A robot's lower arm, an aluminium casting, is bolted to its shoulder drive. The screw heads would sink into the casting without something under them.

- Twelve M10 screws, class 12.9, on a 118 mm circle, each tightened to about 50 kN. Heads are 16 mm across.
- The casting has 11 mm holes and yields at about 200 MPa.
- A flat land is milled for this part, from 92 to 144 mm in diameter.
- A grease plug in the middle must stay within reach.
- Workshop air with welding fume; the part stays in sight.
- 400 a year.

Directly under a head, 50 kN acts on 106 mm² and presses with about 470 MPa, more than twice what the casting bears. The load has to spread.

One ring serves all twelve screws. It is quicker to place than loose washers and cannot turn with a screw. It is 5 mm thick and 24 mm wide, from 94 to 142 mm in diameter, which leaves 1 mm to each edge of the land. Through it the load widens to about 24 mm round each screw: 50,000 / 357 ≈ 140 MPa on the aluminium.

S355 bears the pressure under the heads. The ring is laser-cut with its 11 mm holes, tumbled, and zinc plated against rust. Its open middle leaves the grease plug free.

CAD program (FreeCAD, mm):

```python
"""J2 washer ring."""

import math

import FreeCAD as App
import Part
from FreeCAD import Vector

CLEARANCE = {3: 3.4, 4: 4.5, 5: 5.5, 6: 6.6, 8: 9, 10: 11, 12: 13.5, 16: 18}


def polar(r, angle):
    return r * math.cos(math.radians(angle)), r * math.sin(math.radians(angle))


hub = (118, 12, 10)  # bolt circle, count, thread
WASHER_RING = (24, 5)  # width and thickness of the steel rings that spread the hub screws' force over the casting

(pcd, count, m), (wide, thick) = hub, WASHER_RING
part = Part.makeCylinder((pcd + wide) / 2, thick)
cuts = [Part.makeCylinder((pcd - wide) / 2, thick)]
for i in range(count):
    x, y = polar(pcd / 2, i * 360 / count)
    cuts.append(Part.makeCylinder(CLEARANCE[m] / 2, thick, Vector(x, y, 0)))

result = part.cut(cuts)
Part.show(result)
```
